In a small glue valve, the air body and the glue chamber each screw into a 22 mm yoke on an M12 x 1 thread, and are turned until their hose ports point the right way. This ring then has to fix them there, though hoses tug at the ports whenever the head moves. Between the yoke's end face and the shoulder of the screwed-in piece there are 6 mm. The valve is later mounted on a flat plane 10 mm from its axis, which this part mustn't cross. The fitter has a 16-20 hook spanner, 3 mm thick. Eight go into each machine, 480 a year.

A ring on the same M12 x 1 thread, jammed against the yoke's face, locks the piece at any angle. I turn and tap it from stainless 303, because a soft ring's grooves would wear under the spanner.

Its outside is 19 mm, within the spanner's range. At 20 mm, the top of that range, its radius would just touch the mounting plane, and play could carry it 0.3 mm across: up to about 0.15 mm to each side between ring and piece, and as much again between piece and yoke. At 19 mm it stays 0.2 mm short of the plane at worst. It is 4 mm thick, which gives four turns of thread and leaves 2 mm to back it off while the port is aimed.

Four grooves, 3.2 wide and 1.7 deep, take the spanner's hook, so there is always one within reach. They leave 1.8 mm of metal outside the thread. One outer edge is chamfered by 0.5 mm.

CAD program (FreeCAD, mm):

```python
"""Lock ring. Jams body or chamber in the yoke once its ports are aimed. A hook spanner tightens it before the valve goes on its holder."""

import FreeCAD as App
import Part
from FreeCAD import Vector

LEAD = 0.5  # lead-in chamfer
YOKE_THREAD = 12
RING_D, RING_T = 19, 4  # with 0.3 of play in two threads, still 0.2 short of the mounting plane
RING_GROOVES, RING_GROOVE_W, RING_GROOVE = 4, 3.2, 1.7  # for a hook spanner DIN 1810 A 16-20

ring = Part.makeCylinder(RING_D / 2, RING_T)
ring = ring.makeChamfer(LEAD, [e for e in ring.Edges if abs(e.CenterOfMass.z) < 1e-6])
ring = ring.cut(Part.makeCylinder(YOKE_THREAD / 2, RING_T))

groove = Part.makeBox(2 * RING_GROOVE, RING_GROOVE_W, RING_T, Vector(RING_D / 2 - RING_GROOVE, -RING_GROOVE_W / 2, 0))
for k in range(RING_GROOVES):
    ring = ring.cut(groove.rotated(Vector(0, 0, 0), Vector(0, 0, 1), k * 360 / RING_GROOVES))

result = ring
Part.show(result)
```
